- Function: tell a slotted optical switch that a sprung yoke has been pushed up by 1 mm.
- The flag sits on the yoke's rear face. The switch is on the part above, and the yoke rises toward it by up to 8 mm.
- Datum: the middle of the switch's slot (x = 0), the centre line of the flag's seat (z = 0) and the seat's floor.
- Seat: 1 mm deep, 8.2 mm high, from x = -26.5 to 4.5, with corners of 3 mm radius. M3 threads at x = -21.5 and -7.5.
- Slot: 3 mm wide, reaching from 2.5 to 12 mm out from the floor, open above and below. With the yoke at rest the beam is at z = 19.
- No load but its own weight. Indoor air, alcohol wipes nearby.
- Yearly need: 200.

The tip has to stand 1 mm below the beam at rest, so it ends at z = 18. Everything else keeps it there.

I cut the flag from 1 mm stainless 304, which needs no coating that could thicken it in the slot, and fold it once. The foot is 26 x 8 mm and fills the seat's height but for 0.2 mm, so the seat and not the screws sets its angle. Over the foot's length that play moves the tip sideways by less than 0.2 mm, and the slot leaves 1 mm on each side. The foot's free corners have a radius of 3 mm to suit the seat.

The blade is folded away from the yoke and reaches 12.5 mm out from the seat's floor. A finger 7 mm wide rises from its outer part, 5.5 to 12.5 mm from the seat's floor. It starts 3 mm clear of the bend, so folding doesn't distort it.

CAD program (CadQuery, mm):

```python
"""Contact flag, drawn with y up: the brief's z is y here, and its x is x + 0.5.

The seat's floor is at z = 1, the screws' heads bear on z = 0, and the blade runs out toward -z.
"""

import cadquery as cq

CLEARANCE = {3: 3.4, 4: 4.5, 5: 5.5}
SHOULDER_L = 30
FLAG_W = 8
FLAG_T = 1
FLAG_R = 3
FLAG_BLADE = 12.5
YOKE_T = 12
CONTACT_DROP, CONTACT_TRIP, CONTACT_FLAG_L, CONTACT_FINGER, CONTACT_HOLES = 17, 1, 26, 7, (-22, -8)
CONTACT_RISE = SHOULDER_L - CONTACT_DROP - CONTACT_TRIP + YOKE_T / 2
BEND_R = 1.5


def angle_section(long, high, t):
    """The section of a bent angle: its outer corner at the origin, its legs along -x and -y."""
    return (
        cq.Sketch()
        .polygon([(0, 0), (-long, 0), (-long, -t), (-t, -t), (-t, -high), (0, -high), (0, 0)])
        .vertices(cq.selectors.NearestToPointSelector((0, 0, 0)))
        .fillet(BEND_R + t)
        .reset()
        .vertices(cq.selectors.NearestToPointSelector((-t, -t, 0)))
        .fillet(BEND_R)
        .reset()
    )


flag = (
    cq.Workplane("XZ", origin=(0, 0, FLAG_T))
    .placeSketch(angle_section(CONTACT_FLAG_L, FLAG_BLADE, FLAG_T))
    .extrude(FLAG_W / 2, both=True)
    .edges("|Z and <X")
    .fillet(FLAG_R)
)

# the finger that reaches up into the switch
finger = cq.Workplane("XY", origin=(0, 0, FLAG_T - FLAG_BLADE)).box(
    -FLAG_T if FLAG_T < 0 else FLAG_T, CONTACT_RISE, CONTACT_FINGER, centered=False
).translate((-FLAG_T, 0, 0))

result = (
    flag.union(finger)
    .faces(">Z")
    .workplane(origin=(0, 0, 0))
    .pushPoints([(x, 0) for x in CONTACT_HOLES])
    .hole(CLEARANCE[3])
)
```
